Cables cross the top of a battery column and need a tray that is open while they are laid; a sheet-metal hood then goes over it. Datum: column centre, frame front, top of the front posts. At x = ±240, y = 20, crosses 33 wide with 10 wide arms rise from those posts. Behind the posts, from y = 40.5, is a steel lid at z = -22. The hood's underside is at z = 24.2.

An 11 mm power cable and a 7.5 mm data cable lie across the column and must be tied down. On one column, at y = 52, lies an in-line plug pair, 26 in diameter and 137 long with its glands, from x = 49 to 186. The plug is pulled 40 mm to the left. Cables also come up over the front edge, between the posts. No drilling or screwing on site. Three per system, so 6,000 a year.

The tray holds itself by shape, so nothing is screwed on site. Two arms at the front lie on the posts' tops, and their forks straddle one arm of each cross with 2 mm of play. Two folded legs stand on the lid. A rear wall rises to z = 23.7, half a millimetre under the hood, which therefore keeps the tray down.

The plug pair decides the floor. Lying on a 1.5 mm sheet, its 26 mm body would reach 27.5 mm and hit the hood. In a slot 18 mm wide it sinks until its top is at 23.9 mm. The slot is 177.5 mm long, which includes the plug's 40 mm way out.

Pairs of 8 × 3 mm slots take cable ties. The front edge is straight between the arms and can take a rubber trim. Galvanised sheet needs no paint, and laser cutting with a few folds suits 6,000 a year.

The part in CadQuery (millimetres):

```python
"""Cable tray. Open above. Its forks lie on the front posts' tops, its legs stand on the lid, and the hood holds its rear wall down"""

import cadquery as cq

TIER_PITCH = 250
FRAME_W = 520
FRAME_D = 740
SIDES = (-1, 1)
TUBE = 40
TUBE_WALL = 2.5
POST_X = (FRAME_W - TUBE) / 2
POST_Y = (TUBE / 2, FRAME_D - TUBE / 2)
LUG_H = 24.2
LUG_PLAY = 1
LUG_ARM = 10
LUG_HALF = TUBE / 2 - TUBE_WALL - LUG_PLAY
CASE_H = 228
DUCT_T, DUCT_GAP = 1.5, 0.5  # the tray's sheet, and the gap between its rear wall and the hood
SHELF_Y, SHELF_ARM, SHELF_PLAY = (36, 101), 23, 2  # the tray's front and back, the width of its arms, and its play at the posts
LANE_Y = {"jumper": 52, "crossing": 65, "chain": 72, "lead": 87}  # jumper: the plug pair; chain: the data cable, and crossing: where it goes over to the next column; lead: the power cable
LANE_TIE_PITCH = 130
LANE_TIE_X = {lane: [first + k * LANE_TIE_PITCH for k in range(count)] for lane, first, count in (("chain", -45, 2), ("lead", -195, 4))}
LANE_TIE_X["crossing"] = [s * 215 for s in SIDES]
TIE_SLOT, TIE_SLOT_PITCH = (8, 3), 11  # a pair of slots for each cable tie
SERVICE_X = 125
SERVICE_L = {"plug": 60, "socket": 45}
GLAND_L = 16
CRADLE_W, SERVICE_TRAVEL = 18, 40  # the tray's slot, in which they lie, and the plug's way in it

t, (front, back) = DUCT_T, SHELF_Y
tip, fork = POST_X - LUG_ARM / 2 - SHELF_PLAY, POST_X - LUG_HALF - SHELF_PLAY

# Sheet with a leg bent down at each side
leg_y = (TUBE + SHELF_PLAY, back - 4 * t)
leg_z = CASE_H - TIER_PITCH
outer, inner = POST_X + t / 2, POST_X - t / 2
legs = (
    cq.Workplane("XZ", origin=(0, leg_y[1], 0))
    .moveTo(-outer, leg_z)
    .lineTo(-outer, -t)
    .tangentArcPoint((-outer + 2 * t, t), relative=False)
    .lineTo(outer - 2 * t, t)
    .tangentArcPoint((outer, -t), relative=False)
    .lineTo(outer, leg_z)
    .lineTo(inner, leg_z)
    .lineTo(inner, -t)
    .tangentArcPoint((inner - t, 0), relative=False)
    .lineTo(-inner + t, 0)
    .tangentArcPoint((-inner, -t), relative=False)
    .lineTo(-inner, leg_z)
    .close()
    .extrude(leg_y[1] - leg_y[0])
)

# Floor and rear wall
wall_z = LUG_H - DUCT_GAP
floor = (
    cq.Workplane("YZ")
    .moveTo(front, 0)
    .lineTo(back - 2 * t, 0)
    .tangentArcPoint((back, 2 * t), relative=False)
    .lineTo(back, wall_z)
    .lineTo(back - t, wall_z)
    .lineTo(back - t, 2 * t)
    .tangentArcPoint((back - 2 * t, t), relative=False)
    .lineTo(front, t)
    .close()
    .extrude(tip, both=True)
)

# Forks around the crosses
arms = (
    cq.Workplane("XY")
    .pushPoints([(s * (tip - SHELF_ARM / 2), (3 * t + front) / 2) for s in SIDES])
    .rect(SHELF_ARM, front - 3 * t)
    .extrude(t)
)
notches = (
    cq.Workplane("XY")
    .pushPoints([(s * (fork + POST_X) / 2, POST_Y[0]) for s in SIDES])
    .rect(POST_X - fork, LUG_ARM + 2 * SHELF_PLAY)
    .extrude(t)
)
shelf = legs.union(floor).union(arms).cut(notches)

# Rounds the sharp corners of the sheet
shelf = shelf.edges().filter(lambda e: e.geomType() == "LINE" and abs(e.Length() - t) < 1e-4).fillet(1)

cradle = (
    cq.Workplane("XY", origin=(SERVICE_X - SERVICE_L["plug"] - GLAND_L - SERVICE_TRAVEL, LANE_Y["jumper"], 0))
    .box(sum(SERVICE_L.values()) + 2 * GLAND_L + SERVICE_TRAVEL + 0.5, CRADLE_W, t, centered=(False, True, False))
    .edges("|Z")
    .fillet(1.5)
)
tie_slots = (
    cq.Workplane("XY")
    .pushPoints([(x, LANE_Y[lane] + s * TIE_SLOT_PITCH / 2) for lane, xs in LANE_TIE_X.items() for x in xs for s in SIDES])
    .slot2D(*TIE_SLOT)
    .extrude(t)
)

result = shelf.cut(cradle).cut(tie_slots)
```
